A robot hand's bending drives each join a gearmotor to a ball screw beside it, at equal speed. The same gear should fit both shafts, which are 3 mm thick with a flat 1 mm from the axis along their last 3 mm. In some drives two of these gears mesh directly, 14 mm apart. In the others an idler of 18 teeth, module 0.5, runs between them, 11.5 mm from each.

Every gear turns in a greased, closed pocket of 15.8 mm diameter and 3.6 mm depth, whose lid may serve to hold it. The peak torque is 0.36 N·m in either direction. With sixteen in a hand, 160 are needed a year.

Both centre distances lead to 28 teeth of module 0.5. The tip circle is 15 mm, which leaves 0.4 mm all round in the pocket. A width of 3 mm uses the whole flat of the shaft and leaves 0.6 mm of the pocket's depth free.

The teeth have an easy life: 0.36 / 0.007 = 51 N bends them at about 100 MPa. The D-shaped bore is what decides the material. On a flat only 2.2 mm wide and 3 mm long, the torque presses with nearly 290 MPa at the edge, which rules out plastic. So it's steel, 16MnCr5.

The bore has 0.04 mm of play and the gear just slips on, as the lid keeps it in place. That makes a change quick and needs no grub screw. Five 3 mm holes take about a quarter out of the web's weight. The blank is turned and the teeth are hobbed.

CAD program (CadQuery, mm):

```python
"""Drive gear."""

import math
import cadquery as cq

SHAFT_D = 3
SHAFT_FLAT = 1
RUN = 0.04
MODULE, GEAR_T, BACKLASH = 0.5, 3, 0.04
GEAR_Z = 28
GEAR_HOLES = (3, 4, 5)


def teeth(count):
    """An involute wheel of 20 degrees with a tooth on +x."""
    pitch, angle = MODULE * count / 2, math.radians(20)
    base, tip, root = pitch * math.cos(angle), pitch + MODULE, pitch - MODULE * 1.25
    involute = lambda r: math.tan(math.acos(base / r)) - math.acos(base / r)
    half = lambda r: (MODULE * math.pi / 2 - BACKLASH) / (2 * pitch) + involute(pitch) - involute(r)
    at = lambda r, a: (r * math.cos(a), r * math.sin(a))
    middle, step = (2 * base + tip) / 3, 2 * math.pi / count
    wheel = cq.Workplane("XY").moveTo(*at(root, -half(base)))
    for k in range(count):
        a = k * step
        wheel = (
            wheel.lineTo(*at(base, a - half(base)))
            .threePointArc(at(middle, a - half(middle)), at(tip, a - half(tip)))
            .threePointArc(at(tip, a), at(tip, a + half(tip)))
            .threePointArc(at(middle, a + half(middle)), at(base, a + half(base)))
            .lineTo(*at(root, a + half(base)))
            .threePointArc(at(root, a + step / 2), at(root, a + step - half(base)))
        )
    return wheel.close()


def lighten(gear, d, radius, count):
    """A ring of holes through a gear's web."""
    return gear.polarArray(radius, 0, 360, count).circle(d / 2).cutThruAll()


def flatted(play=0.0):
    """Section of the 3 mm shafts; the flat looks along +x."""
    r, flat = (SHAFT_D + play) / 2, SHAFT_FLAT + play / 2
    edge = math.sqrt(r * r - flat * flat)
    return cq.Workplane("XY").moveTo(flat, edge).threePointArc((-r, 0), (flat, -edge)).close()


part = teeth(GEAR_Z).extrude(GEAR_T)
part = part.cut(flatted(RUN).extrude(GEAR_T))
part = lighten(part, *GEAR_HOLES)

result = part
```
